- 144 a year, twelve in each station.
- It holds a motor's plate parallel to a gearbox wall, so that a timing belt can run between them. Four work together.
- The wall's machined seat and the plate's face are 24 mm apart.
- One M4 screw passes from the plate through to a thread in the wall, and clamps with about 3 kN.
- The nearest run of the belt passes 10 mm from the screw's axis.
- The four must be equal in length, or the motor's shaft tilts and the belt walks.
- Dry, indoors, at room temperature.

This is a spacer in pure compression, so a plain turned tube does the job: 24 mm long, 8 mm outside, with a 4.5 mm bore for the M4 screw.

I choose 6061-T6. Behind the 0.3 mm edge chamfers each end face is a ring from 4.5 to 7.4 mm, or 27 mm². At 3 kN that is 110 MPa, well under the alloy's yield of about 275 MPa.

The 4 mm outer radius leaves 6 mm to the belt. The chamfers also keep a burr on the outer edge from lifting the post off its seat. The bore's edges are drawn square, so both must be deburred after facing. Both ends are faced on the lathe, so a batch comes out at one length, which matters more here than the exact 24 mm.

The model, in CadQuery:

```python
"""Small motor post."""

import cadquery as cq

bore = 4.5  # clear of an M4 screw
post_d = 8
post_length = 24

result = (
    cq.Workplane("XY")
    .circle(post_d / 2)
    .extrude(post_length)
    .faces("<Z or >Z")
    .chamfer(0.3)
    .faces(">Z")
    .workplane()
    .hole(bore)
)
```
